Please close the open ends of a quadcopter's landing skids. The skid is a smooth tube, 7.95 mm outside and 5.95 mm inside, with a hard, thin rim that should not dig into turf or scratch hands.

With the tube's end as datum, 11.5 mm of bare tube is available. Behind that sits a foam sleeve 17 mm in diameter, which your part must keep from creeping off. The sleeve, not your part, should touch the ground on a level landing.

The part goes on by hand, without glue, and must stay on through vibration and being dragged over wet grass. It comes off again when a sleeve is replaced. There are four on each aircraft, so 1,600 a year.

It has to stretch, grip and come off again, which calls for a soft rubbery plastic. I mould it in TPE over a plain core pin; the soft material lets the pin pull past small undercuts.

The bore is 7.6 mm on a 7.95 mm tube, so the whole wall grips. Two inner beads, 4 and 8 mm from the mouth, narrow it to 7.3 mm and hold harder against creeping.

The cap is 11.5 mm deep inside and 13 mm long overall. The tube's rim meets a 1.5 mm end wall just as the mouth meets the foam sleeve, which is then held in place. At 10 mm outside, the wall is 1.2 mm thick and the cap stays 3.5 mm clear of level ground. A 0.3 mm chamfer at the mouth starts it on the tube, and the closed end is rounded by 0.8 mm.

The model, in CadQuery:

```python
"""Skid cap. Open at z = 0."""

import cadquery as cq

EDGE_BREAK = 0.3
SKID_L = 285
TEE_L = 38
FOAM_BANDS = 8
FOAM_PITCH = 14
FOAM_L = FOAM_BANDS * FOAM_PITCH
CAP_D, CAP_END, CAP_FILLET = 10, 1.5, 0.8
CAP_BORE = 7.6  # stretched over the skid
CAP_BEAD_BORE, CAP_BEAD_R, CAP_BEAD_Z = 7.3, 0.6, (4, 8)  # two rings that grip the skid
CAP_L = SKID_L / 2 + CAP_END - TEE_L / 2 - FOAM_L

cap = cq.Workplane("XY").circle(CAP_D / 2).extrude(CAP_L).faces(">Z").edges().fillet(CAP_FILLET)
cap = cap.cut(cq.Workplane("XY").circle(CAP_BORE / 2).extrude(CAP_L - CAP_END))
cap = cap.faces("<Z").edges(cq.selectors.RadiusNthSelector(0)).chamfer(EDGE_BREAK)
for z in CAP_BEAD_Z:
    bead = (
        cq.Workplane("XZ")
        .center(CAP_BEAD_BORE / 2 + CAP_BEAD_R, z)
        .circle(CAP_BEAD_R)
        .revolve(
            360,
            (-CAP_BEAD_BORE / 2 - CAP_BEAD_R, 0, 0),
            (-CAP_BEAD_BORE / 2 - CAP_BEAD_R, 1, 0),
        )
    )
    cap = cap.union(bead)

result = cap
```
